Seals the screw cap of a spray tank on a farm drone.

- Below it: a plastic neck, bore 28 mm, with a flat rim out to 36 mm and a chamfer from there to 38 mm.
- Above it: the cap's flat seat, in a recess 38.6 mm across and 5 mm deep. The cap's M38 x 4 thread, about 33.7 mm at its crests, begins below the recess.
- A 1 mm air hole in the middle of the cap must stay open.
- The cap is closed by hand, many times a day, and must not shed its seal when it is taken off.
- Liquid: water-based sprays and fertiliser; sun and heat outside.
- Quantity: 800 a year, plus spares.

A flat ring is enough, because both faces are flat and the screw supplies the squeeze. I die-cut it from 2 mm EPDM sheet of 40 Shore A, which stands water-based chemicals and weather. It would swell in oil, which this tank doesn't carry.

The bore is 28 mm, flush with the neck, so the ring covers the whole flat rim and the air hole stays clear. The outside is 38 mm: it lies in the 38.6 mm recess with 0.3 mm all round, yet is wider than the 33.7 mm thread crests. It has to be pushed in past them and then stays in the cap.

Closed, it is squeezed from 2 to 1.6 mm, or 20 per cent. On a 4 mm pitch that takes a tenth of a turn after first contact. The rim presses on 402 mm² of rubber. At 40 Shore A (modulus about 1.7 MPa, made 2.7 times stiffer by the ring's flat shape) that takes about 370 N, or 4 N m at the cap with friction of 0.3: a firm twist by hand. Common 60 Shore A sheet would take about 9 N m, too much for a hand, so the sheet must be the soft one.

CAD program (CadQuery, mm):

```python
"""Cap gasket."""

import cadquery as cq

NECK_D = 38
NECK_BORE = 28
GASKET_T = 2

bore = NECK_BORE
d = NECK_D
t = GASKET_T

ring = cq.Workplane("XY").circle(d / 2).circle(bore / 2).extrude(t)

result = ring
```
